- Upper half of a tilt joint that carries one side of a conveyor's body, tilting 30° each way.
- Datum: pivot axis at the joint face; "outward" is away from the machine's middle.
- Body: flat underside 90 mm above the axis, from 13 mm inward to 12 mm outward. Its T-slot, 0.5 mm inward, takes M8 screws from below, with 13 mm heads.
- Lower half: flat face; socket 30 mm in diameter, 19 mm deep; above it a groove at R30, 8 mm wide, 8.5 mm deep, spanning ±40°. Its foot juts 5 mm outward, with its top 30 mm below the axis.
- An M16 bolt comes through the socket and ends 4 mm outward of the face. It pulls 42 kN and is eased at every change of slope.
- Load: 600 N down, 125 N m about the axis.
- Hot drips, oil.
- 200 a year.

Spigot, stop and friction face must agree closely, so the bracket is milled in one piece from 6061 plate.

- **Spigot:** 29.8 mm in diameter, 18 mm long. It has an M20 × 1.5 thread for a steel M16 insert, since aluminium threads would wear with repeated tightening. The wall round it carries at most 42,000 / 383 = 110 MPa.
- **Stop lug:** it spans ±10° in the ±40° groove, which leaves 30° each way.
- **Cheek:** 11 mm thick, with a lower edge of R50 centred 24 mm above the axis. At full tilt it reaches 50 − 24 × cos 30° = 29.2 mm down, 0.8 mm clear of the foot.
- **Flange:** 130 × 10 mm, with screws 88 mm apart, so the torque loads each with about 1.4 kN.
- **Pockets:** the screw heads reach 6 mm into the cheek's space, so it is relieved 7 mm deep there.

A shallow groove runs along the outside. The bracket is hard-anodised, with the thread masked.

The part in OpenSCAD (millimetres):

```openscad
// Tilt bracket.

$fn = 96;

CLEAR_8 = 9;  // clearance hole
CORE_20 = 18.5;  // tapping drill
PITCH_20 = 1.5;  // M20 is a fine thread
LEAD_IN = 1;  // chamfer of what is pushed into a seat
PIVOT_Z = 480;
JOINT_X = 161;
CHEEK_T = 11;
CHEEK_R = 50;
CHEEK_RISE = 24;
CHEEK_CHAMFER = 1;
BRACKET_L = 130;
BRACKET_FLANGE = 10;
BRACKET_SCREW_Y = 44;
// groove along the cheek's top
SEAM_DOWN = 4;
SEAM_W = 4;
SEAM_DEEP = 2;
// pockets in the cheek for screw heads and key
RELIEF_Y = 32;
RELIEF_W = 26;
RELIEF_H = 44;
RELIEF_TAPER = 8;
RELIEF_DEEP = 7;
RELIEF_R = 5.5;
SPIGOT_D = 30;
SPIGOT_L = 18;
SPIGOT_PLAY = 0.2;  // the hard anodising takes 0.08 of the play
SPIGOT_THREAD = 23;
INSERT_D = 20;
STOP_LUG_D = 8;
STOP_LUG_L = 8;
STOP_LUG_R = 30;
STOP_LUG_SWING = 10;
STOP_LUG_PLAY = 0.3;
BODY_Z = 570;
INNER = 148;
SIDE_T = 25;
BRACKET_TOP = BODY_Z - PIVOT_Z;
BRACKET_UNDER = BRACKET_TOP - BRACKET_FLANGE;
SLOT_X = INNER + SIDE_T / 2;
SIDES = [1, -1];  // both ways along y
eps = 0.01;

// Extrudes a (y, z) profile along +x.
module along_x(length) {
    rotate([90, 0, 90]) linear_extrude(length) children();
}

// What drill and tap take out of a flat blind hole that runs from the origin toward -z.
module blind_thread(d, core, pitch, depth) {
    drilled = depth + 2 * pitch;
    rotate_extrude()
        polygon([[0, eps], [0, -drilled], [core / 2, -drilled], [core / 2, -depth], [d / 2, -depth], [d / 2, eps]]);
}

// A curved slot that reaches so many degrees each way.
module over_pivot(swing, width) {
    inner = STOP_LUG_R - width / 2;
    outer = STOP_LUG_R + width / 2;
    polygon(concat(
        [for (i = [0:20]) let (a = 90 - swing + i * swing / 10) outer * [cos(a), sin(a)]],
        [for (i = [20:-1:0]) let (a = 90 - swing + i * swing / 10) inner * [cos(a), sin(a)]]
    ));
    for (e = SIDES)
        rotate(90 + e * swing) translate([STOP_LUG_R, 0]) circle(d = width);
}

module stop_lug() {
    over_pivot(STOP_LUG_SWING, STOP_LUG_D - STOP_LUG_PLAY);
}

module cheek_outline() {
    hull() {
        translate([0, CHEEK_RISE]) circle(CHEEK_R, $fn = 192);
        translate([-BRACKET_L / 2, BRACKET_UNDER]) square([BRACKET_L, BRACKET_FLANGE]);
    }
}

module cheek() {
    hull() {
        along_x(CHEEK_T - CHEEK_CHAMFER) cheek_outline();
        along_x(CHEEK_T) offset(delta = -CHEEK_CHAMFER) cheek_outline();
    }
}

module cheek_reliefs() {
    low = BRACKET_UNDER - RELIEF_H;
    far = RELIEF_Y + RELIEF_W;
    for (m = [0, 1])
        mirror([m, 0])
            offset(r = RELIEF_R) offset(delta = -RELIEF_R)
                polygon([[RELIEF_Y, low], [far - RELIEF_TAPER, low], [far, BRACKET_UNDER], [RELIEF_Y, BRACKET_UNDER]]);
}

module spigot() {
    r = (SPIGOT_D - SPIGOT_PLAY) / 2;
    rotate_extrude()
        polygon([[0, -eps], [r, -eps], [r, SPIGOT_L - LEAD_IN], [r - LEAD_IN, SPIGOT_L], [0, SPIGOT_L]]);
}

// Upper half of the tilt joint. The origin is on the pivot axis, in the joint face; x runs outward and z up.
module tilt_bracket() {
    difference() {
        union() {
            cheek();
            translate([INNER - JOINT_X, -BRACKET_L / 2, BRACKET_UNDER])
                cube([CHEEK_T - CHEEK_CHAMFER - (INNER - JOINT_X), BRACKET_L, BRACKET_FLANGE]);
            rotate([0, -90, 0]) spigot();
            translate([-STOP_LUG_L, 0, 0]) along_x(STOP_LUG_L + eps) stop_lug();
        }
        translate([CHEEK_T - SEAM_DEEP, -BRACKET_L / 2 - eps, BRACKET_TOP - SEAM_DOWN - SEAM_W])
            cube([2 * SEAM_DEEP, BRACKET_L + 2 * eps, SEAM_W]);
        translate([-eps, 0, 0]) along_x(RELIEF_DEEP + eps) cheek_reliefs();
        for (e = SIDES)
            translate([SLOT_X - JOINT_X, e * BRACKET_SCREW_Y, BRACKET_UNDER - eps])
                cylinder(d = CLEAR_8, h = BRACKET_FLANGE + 2 * eps);
        rotate([0, -90, 0]) translate([0, 0, SPIGOT_L])
            blind_thread(INSERT_D, CORE_20, PITCH_20, SPIGOT_THREAD);
    }
}

tilt_bracket();
```
